No welding current may reach a robot's wrist bearings, even if the torch's own insulation fails. This part sits between the tool flange and the metal torch mount and must part them electrically, screws and pins included. Datum: the tool flange's face; z towards the torch; mm.

- Tool flange: 78 across, pilot bore 56 × 4, M4 threads 5.5 deep on a 70 circle every 45° from 0°; a 4 mm pin at 22.5° stands out 5.
- Torch mount: 79 across, face at z 14, pilot bore 56 × 4. Four M4 screws on a 68 circle, from 45°, reach 10 past that face. A hole for a 4 mm pin lies on the same circle at 202.5°.
- A 30 mm hose passes through the middle.
- Bending up to 84 N·m; heat and spatter nearby.
- 1,500 a year.

The part must insulate, stay stiff and hold threads near a hot torch. Phenolic laminate does all three without softening like most plastics. It is turned from plate, so that its layers lie across the screws, and drilled from both sides. In rolled tube the layers would run along the threads, which could split them.

It is an 84 mm disc, 14 mm thick, with a 3 mm spigot on each face, so both joints centre themselves. The bore is 48 mm.

No screw crosses it. Four M4 screws hold it to the flange, their heads sunk 7 mm, which leaves 3 mm of air below the mount. The mount's own screws sit 45° further round, in threads cut in the laminate, and end 4 mm short of the flange. The two pins stand on opposite sides.

In a disc as wide as the mount, 79 mm, the 7.5 mm recesses for the flange screws' heads would leave a wall of only 39.5 − 38.75 = 0.75 mm to the rim, and 0.25 mm at its chamfer. Laminate that thin chips, and spatter could then bridge the 3 mm between mount and screw. So the disc is 84 mm across, which leaves a wall of 42 − 38.75 = 3.25 mm, and 2.75 mm at the chamfer. The mount stays at 79 and still covers the recesses.

At 84 N·m a mount screw pulls 4 × 84 / (4 × 0.068) = 1.2 kN. Over 10 mm of thread that is about 20 MPa in shear, which the laminate can bear.

The part in build123d (millimetres):

```python
"""Torch insulator. The tool flange's face, z 0 in the brief, lies here at z = 75 (FLANGE_X)."""

import math
from collections import namedtuple
from build123d import *

FLANGE_X = 75
X, Y, Z = Vector(1, 0, 0), Vector(0, 1, 0), Vector(0, 0, 1)


def facing(at, way):
    """The plane through a point whose normal is way."""
    way = Vector(way)
    return Plane(at, Y if abs(way.Y) < 1e-6 and abs(way.X) > 1e-6 else X if abs(way.X) < 1e-6 else Z, way)


def station(at, way):
    """The place of a round piece that is drawn along z."""
    return facing(at, way).location


def oblong(u0, u1, v0, v1, radius=0):
    return [(u0, v0, radius), (u1, v0, radius), (u1, v1, radius), (u0, v1, radius)]


def centred(width, height, radius=0, at=(0, 0)):
    return oblong(at[0] - width / 2, at[0] + width / 2, at[1] - height / 2, at[1] + height / 2, radius)


def circle_of(plane, pitch_circle, count, first=0):
    """Points on a pitch circle: count of them evenly spaced, or at a list of angles."""
    angles = [first + 360 * k / count for k in range(count)] if isinstance(count, int) else count
    return [plane.from_local_coords((X * (pitch_circle / 2)).rotate(Axis.Z, a)) for a in angles]


Holes = namedtuple("Holes", "kind at out d depth")
PITCH = {3: 0.5, 4: 0.7, 5: 0.8, 6: 1, 8: 1.25, 10: 1.5, 12: 1.75, 14: 2, 16: 2, 20: 2.5}
CLEAR = {3: 3.4, 4: 4.5, 5: 5.5, 6: 6.6, 8: 9, 10: 11, 12: 13, 16: 18}
CAP_HEAD = {3: 5.5, 4: 7, 5: 8.5, 6: 10, 8: 13, 10: 16, 12: 18, 16: 24}
LEAD_IN = 0.5
PILOT_PLAY = 0.04
MARK_WIDTH, MARK_DEPTH, MARK_LENGTH = 1.5, 1, 8


def shifted(holes, by):
    return [Vector(p) + holes.out * by for p in holes.at]


def passing(tapped, grip, recess=0, sunk=False):
    """The clearance holes over tapped ones, with a counterbore or countersink for the head."""
    holes = [Holes("drill", shifted(tapped, grip + recess), tapped.out, CLEAR[tapped.d], grip + recess)]
    if recess:
        holes.append(Holes("spot", holes[0].at, tapped.out, CAP_HEAD[tapped.d] + (0.5 if tapped.d < 5 else 1.5), recess))
    if sunk:
        holes.append(Holes("sink", holes[0].at, tapped.out, 2.24 * tapped.d, 1.12 * tapped.d))
    return holes


def opposite(holes, depth):
    """The dowel holes of the mating piece."""
    return holes._replace(kind="ream", out=-holes.out, depth=depth)


FLANGE_PILOT = 56
FLANGE_CIRCLE = 70
FLANGE_TAPS = Holes("tap through", circle_of(Plane.XY.offset(FLANGE_X), FLANGE_CIRCLE, 8), Z, 4, 5.5)
FLANGE_DOWEL = Holes("ream through", circle_of(Plane.XY.offset(FLANGE_X), FLANGE_CIRCLE, [22.5]), Z, 4, 5.5)
INSULATOR_END = 89
INSULATOR_D = 84  # wider than the mount, for a wall of 3.25 outside the screw heads' recesses
MOUNT_TAPS = Holes("tap through", circle_of(Plane.XY.offset(INSULATOR_END), 68, 4, 45), Z, 4, INSULATOR_END - FLANGE_X)
MOUNT_DOWEL = Holes("ream", circle_of(Plane.XY.offset(INSULATOR_END), 68, [202.5]), Z, 4, 5)
INSULATOR_HOLES = [*passing(FLANGE_TAPS._replace(at=FLANGE_TAPS.at[::2]), 7, 7), opposite(FLANGE_DOWEL, 6), MOUNT_TAPS, MOUNT_DOWEL]
INSULATOR_PILOT = FLANGE_PILOT - PILOT_PLAY
INSULATOR_SECTION = [(48, FLANGE_X - 3), (INSULATOR_PILOT, FLANGE_X - 3), (INSULATOR_PILOT, FLANGE_X), (INSULATOR_D, FLANGE_X), (INSULATOR_D, INSULATOR_END),
                     (INSULATOR_PILOT, INSULATOR_END), (INSULATOR_PILOT, INSULATOR_END + 3), (48, INSULATOR_END + 3)]


def corner_arcs(corners):
    """Start, middle and end of the arc at each corner (u, v, radius) of a polygon."""
    points, arcs = [Vector(c[0], c[1]) for c in corners], []
    for k, corner in enumerate(corners):
        p, radius = points[k], corner[2] if len(corner) > 2 else 0
        a, b = (points[k - 1] - p).normalized(), (points[(k + 1) % len(points)] - p).normalized()
        half = math.acos(a.dot(b)) / 2
        run = radius / math.tan(half)
        arcs.append((p + a * run, p + (a + b).normalized() * (radius / math.sin(half) - radius), p + b * run) if radius else (p, p, p))
    return arcs


def outline(corners, plane=Plane.XY):
    """A polygon with rounded corners (u, v, radius)."""
    arcs, edges = corner_arcs(corners), []
    for (a, m, b), following in zip(arcs, arcs[1:] + arcs[:1]):
        if (a - b).length > 1e-6:
            edges.append(Edge.make_three_point_arc(a, m, b))
        if (following[0] - b).length > 1e-6:
            edges.append(Edge.make_line(b, following[0]))
    face = Face(Wire(edges))
    return plane * (face if face.normal_at().Z > 0 else -face)


def prism(corners, plane, height):
    return Solid.extrude(outline(corners, plane), plane.z_dir * height)


def half_section(profile, plane=Plane.XY):
    """The half section (diameter, z, radius) of a round body on the plane's normal."""
    return outline([(p[0] / 2, *p[1:]) for p in profile], Plane(plane.origin, plane.x_dir, -plane.y_dir))


def spun(profile, plane=Plane.XY):
    return Solid.revolve(half_section(profile, plane), 360, Axis(plane.origin, plane.z_dir))


def hole_section(holes):
    """Half section of one hole, from its mouth down."""
    kind, _, _, d, depth = holes
    if kind == "sink":
        return [(0, 0), (d, 0), (0, -d / 2)]
    if kind == "dimple":
        return [(0, 0), (d, 0), (d, -depth), (0, -depth - 0.3 * d)]
    if kind == "seat":
        return [(0, 0), (d + 2 * LEAD_IN, 0), (d, -LEAD_IN), (d, -depth), (0, -depth)]
    if kind in ("tap", "ream"):
        core, deep = drilled_first(holes)
        return [(0, 0), (d, 0), (d, -depth), (core, -depth), (core, -deep), (0, -deep - core / 2 * math.tan(math.radians(20)))]
    return [(0, 0), (d, 0), (d, -depth), (0, -depth)]


def drilled_first(holes):
    """Diameter and depth of the drill that goes before a tap or reamer."""
    if holes.kind.startswith("tap"):
        return holes.d - PITCH[holes.d], holes.depth + 2 * PITCH[holes.d]
    return round(holes.d) - 0.25 if holes.d > 13 else holes.d - 0.2, holes.depth + 1


def drill(*tables):
    """Cuts tables of holes into the part that is being built."""
    for holes in tables:
        cutter = spun(hole_section(holes))
        add([station(p, holes.out) * cutter for p in holes.at], mode=Mode.SUBTRACT, clean=False)


def engrave(*marks):
    for start, end, out in marks:
        slot = centred(MARK_LENGTH + MARK_WIDTH, MARK_WIDTH, MARK_WIDTH / 2)
        add(prism(slot, Plane((start + end) / 2, end - start, out), -MARK_DEPTH), mode=Mode.SUBTRACT, clean=False)


def chamfered(profile, size=LEAD_IN):
    """The counter-clockwise half section (diameter, z) with a lead-in at each square outer corner."""
    points, out, ends = [Vector(d / 2, z) for d, z in profile], [], [end(z for _, z in profile) for end in (min, max)]
    for k, p in enumerate(points):
        a, b = p - points[k - 1], points[(k + 1) % len(points)] - p
        c = min(size, 0.3 * a.length, 0.3 * b.length)
        square = a.normalized().cross(b.normalized()).Z > 0.999 and c > 0.1 and p.X > (0 if p.Y in ends else 3.5)
        out += [p - a.normalized() * c, p + b.normalized() * c] if square else [p]
    return [(2 * p.X, p.Y) for p in out]


def turned(profile):
    """Revolves a half section about z."""
    revolve(half_section(chamfered(profile)), Axis.Z)


def ring_section(ring, z=0):
    return [(ring.bore, z), (ring.d, z), (ring.d, z + ring.width), (ring.bore, z + ring.width)]


def groove(ring, z):
    revolve(half_section(ring_section(ring, z)), Axis.Z, mode=Mode.SUBTRACT)


def round_piece(profile, *holes, grooves=(), marks=()):
    with BuildPart() as piece:
        turned(profile)
        for ring, z in grooves:
            groove(ring, z)
        drill(*holes)
        engrave(*marks)
    return piece.part


result = round_piece(INSULATOR_SECTION, *INSULATOR_HOLES)
```
